A hydraulic cylinder turns a grapple's jaw through a pair of lugs on the jaw's cross tube. Design the lug; 2,000 are needed a year.

Datum is the tube's axis, jaw shut. The tube is rolled, 76 mm nominal and 75.2 to 76.9 mm in practice. The cylinder's pin is 67 mm behind and 142 mm above the datum, in a boss whose 40 mm spigot is welded into the lug. Each lug takes 20.3 kN, pushing forward within 7° of level.

An 8 mm stiffener starts at the tube and runs back and up at 25°, its middle plane in line with the tube's axis. After 95 mm of flat it bends down with a 20 mm inside radius into a lip. It has a slot 13.2 mm wide, reaching 74.4 mm from the datum. Use it to spread the load.

The push bends the lug over the tube, so it is widest there. Just above the tube it is about 90 mm wide: 20,300 × 97 / (12 × 90² / 6) = 122 MPa in 12 mm plate. S355, laser cut, suits the welds.

It grips half of the tube in a notch of 77.2 mm diameter. That is wider than the largest tube, so the notch's crown always sits on the metal, and the small gaps at its tips are left to the weld.

The foot passes through the stiffener's slot and runs on below as a 28 mm deep rib, up to the lip. Its corner has the same 20 mm radius as the bend. The push thus enters the stiffener along a length, not at a point.

Round the boss the lug has a 35 mm radius, which leaves 14.8 mm of metal outside the 40.4 mm hole.

The part in CadQuery (millimetres):

```python
"""Lug. About the rod pin. It grips half of the cross tube, and runs on under the stiffener as a rib."""

from math import acos, atan2, cos, degrees, dist, radians, sin
import cadquery as cq

PLATE = 8
CLAW_T = 12  # the lug's thickness, for the cylinder's push
FIT, TUBE_FIT = 0.4, 1.2  # play of a cut notch or hole round a turned or cut piece, and round a rolled tube
TUBE_AT = (546, -16)
TUBE_D = 76
STIFFENER_SLOPE, STIFFENER_W = 25, 95
STIFFENER_R = 20
LUG_RIB = 28
ROD_AT, LUG_R, LUG_FOOT, LUG_TOE, LUG_TOE_AT = (479, 126), 35, 74, 5, 35
SPIGOT_D = 40


def polar(centre, r, angle):
    return centre[0] + r * cos(radians(angle)), centre[1] + r * sin(radians(angle))


def heading(a, b):
    return degrees(atan2(b[1] - a[1], b[0] - a[0]))


def tangent(point, centre, r, hand):
    """Where a line from the point touches the circle; hand 1 is anticlockwise from the point."""
    return polar(centre, r, heading(centre, point) + hand * degrees(acos(r / dist(point, centre))))


tube, lip = (TUBE_AT[0] - ROD_AT[0], TUBE_AT[1] - ROD_AT[1]), TUBE_D / 2 + STIFFENER_W + STIFFENER_R - FIT
root = [(LUG_FOOT, -PLATE / 2), (LUG_FOOT, PLATE / 2), (lip, PLATE / 2), (lip, PLATE / 2 + LUG_RIB)]
heel, *rib = [polar(polar(tube, behind, 180 - STIFFENER_SLOPE), below, 270 - STIFFENER_SLOPE) for behind, below in root]
toe, tail = [polar(tube, TUBE_D / 2 + LUG_TOE, LUG_TOE_AT + turn) for turn in (0, 180)]

eye = cq.Workplane("XY").circle(LUG_R).extrude(CLAW_T / 2, both=True)
cutouts = (
    cq.Workplane("XY")
    .circle((SPIGOT_D + FIT) / 2)
    .moveTo(*polar(tube, TUBE_FIT / 2, LUG_TOE_AT - 90))  # the notch's crown sits on the tube, and its tips stand clear
    .circle((TUBE_D + TUBE_FIT) / 2)
    .extrude(CLAW_T, both=True)
)
plate = (
    cq.Workplane("XY")
    .polyline([heel, *rib, tail, toe, tangent(toe, (0, 0), LUG_R, 1), tangent(heel, (0, 0), LUG_R, -1)])
    .close()
    .extrude(CLAW_T / 2, both=True)
    .edges(cq.selectors.NearestToPointSelector((*rib[1], 0)))
    .fillet(STIFFENER_R)
    .union(eye)
    .cut(cutouts)
)

result = plate
```
